A coolant tank rolls out from under a machine tool for cleaning. It stands on four castors, in a front and a rear pair. Its floor is 3 mm mild steel sheet, too thin to hold a castor's stud, so each pair needs a piece between floor and castors. Both pairs use the same piece.

Measure from the middle of the tank's width and the underside of its floor, which is 70 mm above the ground.

- Castor axes: 300 mm to the left and right.
- Each castor has an M10 stud, 11 mm long, and seats on a ring 20 mm across. From that seat to the ground it is 58 mm high.
- The tank is 740 mm wide, and nothing may stick out beyond its sides.

Full, the tank weighs about 260 kg, of which up to 140 kg rests on one pair. It is pushed by hand over a shop floor, among chips and spilt water-based coolant. Quantity: 240 a year, two for each machine.

Each pair of castors gets one flat bar across the tank, 680 x 40 x 12 mm. A single bar fixes the 600 mm between the castors and supports the thin floor along the way, which two separate pads wouldn't do.

The heights set the thickness: 70 - 58 = 12 mm. That also suits the stud. It engages over its full 11 mm and ends 1 mm short of the tank's floor, so the hole can be tapped right through.

The heavier pair carries 140 kg, or 1373 N. Spread between the castors, it bends the bar with 1373 x 0.6 / 8 = 103 N m. The section modulus is 40 x 12² / 6 = 960 mm³, which gives 107 MPa even without help from the floor. S235 yields at 235 MPa.

The 40 mm width leaves 10 mm on both sides of the castor's seat. The ends run 40 mm past the holes' centres and stay 30 mm inside the tank's sides.

S235 flat bar comes in this section, so the piece is only sawn, drilled and tapped. It welds readily to the tank and is powder coated with it.

The model, in FreeCAD:

```python
"""Castor bar. x = 0 is the middle of the tank's width; z = 0 is the bar's underside, where the castors seat, and the tank's floor rests on z = 12."""

import FreeCAD as App
import Part
from FreeCAD import Vector

TANK_X = (-1400, -660)

half = (TANK_X[1] - TANK_X[0]) / 2 - 70
length = 2 * (half + 40)

bar = Part.makeBox(length, 40, 12, Vector(-length / 2, -20, 0))
holes = [Part.makeCylinder(5, 12, Vector(x, 0, 0)) for x in (-half, half)]

result = bar.cut(holes)
Part.show(result)
```
